A small blade pump feeds oil to the bearings of a vacuum pump. Its iron body is open at the outer end, and this cover closes it.

Points are (x,y) in mm from the shaft line, on the body's open face. The face is 70 x 50 with R8 corners, centred on the shaft. The blade turns in a chamber of 23 diameter about (0,-1.45), with 0.08 of play endways, and runs against the cover at up to 1,720 rpm. Suction begins at (-23,4.5); delivery channels pass (28,17) and (14,17). All of them are open toward the cover. M5 screws go through the body at (-20,18) and (20,-18). The cover must also hold a rimmed strainer disc, 14 across and 3 thick, over the start of the suction.

The wall of the oil box stands 14 from the face. Pressure reaches 3.3 bar, and the whole pump lies in oil at 70 °C. Plan for 3,000 a year.

This cover is the fourth side of every oil channel and the wall that the blade runs on, so flatness matters most. I laser cut it from 4 mm S235 plate and grind the blade's side, which leaves 3.8 mm. It lives in oil and needs no coating.

The outline follows the body, 70 x 50 mm, and so covers all channels. The thickness takes the strainer's whole 3 mm rim and keeps the plate stiff. At 3.3 bar the chamber pushes with 0.33 x 415 mm² = 137 N. Taken as a strip 40 mm wide between screws 54 mm apart, the plate bows 137 x 54³ / (48 x 210,000 x 183) = 0.012 mm, well inside the blade's 0.08 mm of play.

The strainer is pressed in, and a laser-cut edge is too rough for that. Its hole is therefore cut at 13.5 mm and bored to 14. About 5 mm of plate remains between this hole and the chamber, so the blade never sweeps over it. The screw holes are 5.5 mm.

The part in CadQuery (millimetres):

```python
"""Oil pump cover.

The origin is on the shaft line, on the cover's outer face, and z points toward the body.
The blade's side, which is ground, lies at z = 3.8.
"""

import cadquery as cq

OIL_PUMP = (70, 50)
OIL_PUMP_R = 8
OIL_COVER_T = 3.8
OIL_PUMP_SCREWS = [(-20, 18), (20, -18)]
PICKUP = (-23, 4.5)
STRAINER_D = 14

cover = (
    cq.Workplane("XY")
    .rect(*OIL_PUMP)
    .extrude(OIL_COVER_T)
    .edges("|Z")
    .fillet(OIL_PUMP_R)
)
cover = (
    cover.cut(cq.Workplane("XY").pushPoints(OIL_PUMP_SCREWS).circle(5.5 / 2).extrude(OIL_COVER_T))
    .cut(cq.Workplane("XY").pushPoints([PICKUP]).circle(STRAINER_D / 2).extrude(OIL_COVER_T))
)

result = cover
```
